In a robot's elbow, a harness 16 mm thick runs along the joint's axis through a hollow aluminium journal. It twists there as the joint turns from −110° to +70°, many times a minute. At both ends it bends away, and bare metal edges would wear through the wires. We need a lining for this passage, 4,000 a year.

Datum: the flat web at the journal's outer end, and the joint's axis. The bore is 37 mm, with a 2 mm chamfer at the web, and ends 15 mm further in. The web lies in a pocket of 62 mm diameter and 6 mm depth, with a 2 mm radius round its floor. It has two M3 threads at 25 mm radius, at 20° and 160°. Past the inner end, a few millimetres are free.

The wires are loose and greased. The lining goes in from the web's side, before the harness is tied, and mustn't turn with it.

Greased wires sliding under light load call for a smooth, tough plastic, so this is PA6, moulded in one piece. It parts on its flange, and a plain core, drawn out through the outer mouth, forms the bore, so no seam runs along the bore. The lip at the inner end widens the other way, so the cavity forms it and meets the core in a ring-shaped seam, 1.2 mm from that end. The wires bend there, so this seam must be kept free of flash.

The sleeve is 36.6 mm outside, for easy fitting in the 37 mm bore, with a 1.6 mm wall. That leaves about 33 mm for a 16 mm harness, enough for the strands to shift as they twist. To leave the mould, the bore tapers by 0.55° and the outside by 0.67°.

The ends matter most. The outer mouth is rounded to 4 mm, where the harness turns into the pocket. The inner end runs 3 mm past the journal, so the wires can't reach the metal edge, and its lip is rounded to 1.2 mm. A flange of 57 × 2 mm fits the pocket. Two M3 screws through it stop the liner from turning, and a flare under it fills part of the bore's chamfer.

The part in CadQuery (millimetres):

```python
"""Journal liner. A bell-mouthed bush, in which the harness twists as the elbow turns."""

from math import cos, radians, sin, tan
import cadquery as cq

CLEAR = {3: 3.4, 4: 4.5, 5: 5.5, 6: 6.6, 8: 9}


def polar(r, angle):
    return r * cos(radians(angle)), r * sin(radians(angle))


GUIDE_DRAFT = 0.55
B6809 = (45, 58, 7)
HEAD_HALF = 54
LINER_T = 1.6
LINER_FLANGE = 2
LINER_PLAY = 0.2
WEB_X = 62
JOURNAL_X, JOURNAL_BORE = HEAD_HALF - B6809[2], 37
BELL_R, BELL_LIP, BELL_FLANGE, BELL_END = 4, 1.2, 57, JOURNAL_X - 3 - WEB_X  # the journal's liner: the radii of its mouths, its flange, and its end in the elbow
CHEEK_BELL_TAPS = [polar(25, a) for a in (20, 160)]


def draft_over(length):
    return length * tan(radians(GUIDE_DRAFT))


outside, lean = JOURNAL_BORE / 2 - LINER_PLAY, draft_over(LINER_FLANGE - BELL_END)

liner = (
    cq.Workplane("XZ")
    .polyline([
        (outside - LINER_T - lean, BELL_END),
        (outside - lean, BELL_END),
        (outside, -1.5),
        (outside + 1.5, 0),
        (BELL_FLANGE / 2, 0),
        (BELL_FLANGE / 2, LINER_FLANGE),
        (outside - LINER_T, LINER_FLANGE),
    ])
    .close()
    .revolve(360, (0, 0, 0), (0, 1, 0))
)
liner = liner.faces("<Z").edges(cq.selectors.RadiusNthSelector(0)).fillet(BELL_LIP)
liner = liner.faces(">Z").edges(cq.selectors.RadiusNthSelector(0)).fillet(BELL_R)

screw_holes = cq.Workplane("XY").pushPoints(CHEEK_BELL_TAPS).circle(CLEAR[3] / 2).extrude(LINER_FLANGE)

result = liner.cut(screw_holes)
```
